Behind a drone's tailplane box the elevator swings, and there the two thin skins would otherwise end as free edges. Design the piece that ties them together on one side.

Datum: x forward from the trailing edge, y from the centre.
- Skins end at x 36.5. The space between their inner faces is 8.6 mm at x 38 and 9.2 mm at x 41, equal above and below the middle.
- The elevator's round nose reaches x 37.0 and must not rub.
- A spar tube begins at x 52.
- A middle rib ends at y 5.5; a fin's spigot begins at y 305.
- The whole tailplane sees up to 30 N of air load.
- Bonded in while only the lower skin is in place.
- 100 a year, both sides alike.

The web keeps two soft skins from flapping or closing up, and 30 N over the whole tailplane asks little strength of it. It needs a straight edge, some width for glue and low mass.

Birch plywood 3 mm thick gives this. It stands upright by itself on the lower skin, and laser cutting holds its height, which decides how well the upper skin closes.

I set its rear face at x 38, 1 mm clear of the elevator's nose and 1.5 mm inside the skins' ends. The height is 8.5 mm, taken from the narrower rear edge. Toward the front the gap widens to about 0.35 mm above and below, which the glue fills. Bevelled edges would fit closer but need a second operation.

It runs from y 6 to 304.5, half a millimetre short of both neighbours, so it cannot hold them apart. It is a plain rectangle with no holes: at about 5 g there is little to save, and it fits either side.

The part in build123d (millimetres):

```python
"""Tail web. Here x = 0 is the middle of its thickness, which lies 39.5 forward of the trailing edge; y runs from the tailplane's centre."""

import math
from build123d import *

SKIN = 1.3
TAIL_FOIL = (0.155, 0.12, 0.155, 0.12)
TAIL_HALF = 325
TAILPLANE = (-1422, 142)
ELEVATOR_HORN = 165
THIN_PLY = 3
SPIGOT = 10
ELEVATOR_CUT = 36.5
ELEVATOR_HALF = 159


def block(x0, x1, y0, y1, z0, z1, mode=Mode.ADD, r=0, at=Location()):
    """A box between limits, its upright edges rounded by r."""
    box = Solid.make_box(abs(x1 - x0), abs(y1 - y0), abs(z1 - z0), Plane((min(x0, x1), min(y0, y1), min(z0, z1))))
    add(at * (box.fillet(r, box.edges().filter_by(Axis.Z)) if r else box), mode=mode)


def solve(f, low, high):
    """Where f changes its sign between low and high."""
    for _ in range(40):
        middle = (low + high) / 2
        low, high = (middle, high) if (f(middle) > 0) == (f(low) > 0) else (low, middle)
    return low


def foil_point(foil, chord, bulk, u, side, depth):
    """x, z at u (0 nose, 1 tail) on the upper (1) or lower (-1) face, at a depth under it; bulk is the chord that sets the thickness."""
    nose, tail = foil[:2] if side > 0 else foil[2:]

    def inside(u):
        s = u * u
        return chord - SKIN - (chord - 2 * SKIN) * s, bulk * u * (1 - s) * (nose * (1 - s) + tail * s) + 0.2 * s
    (x, z), (xa, za), (xb, zb) = inside(u), inside(u - 1e-4), inside(u + 1e-4)
    out = (SKIN - depth) / math.hypot(xb - xa, zb - za)
    return x + out * (zb - za), side * (z + out * (xa - xb))


def foil_u(foil, chord, bulk, x, side, depth):
    return solve(lambda u: foil_point(foil, chord, bulk, u, side, depth)[0] - x, 0, 1)


def foil_z(foil, chord, bulk, x, side, depth=0):
    return foil_point(foil, chord, bulk, foil_u(foil, chord, bulk, x, side, depth), side, depth)[1]


def tail_foil(y=0):
    return TAIL_FOIL, TAILPLANE[1], TAILPLANE[1]


TAIL_WEB = ELEVATOR_CUT + 3, ELEVATOR_HORN - ELEVATOR_HALF, TAIL_HALF - 2 * SPIGOT - 0.5  # x, inner and outer end

x, inner, outer = TAIL_WEB
half = round(foil_z(*tail_foil(), x - THIN_PLY / 2, 1, SKIN + 0.05), 2)
with BuildPart() as spar:
    block(-THIN_PLY / 2, THIN_PLY / 2, inner, outer, -half, half)

result = spar.part
```
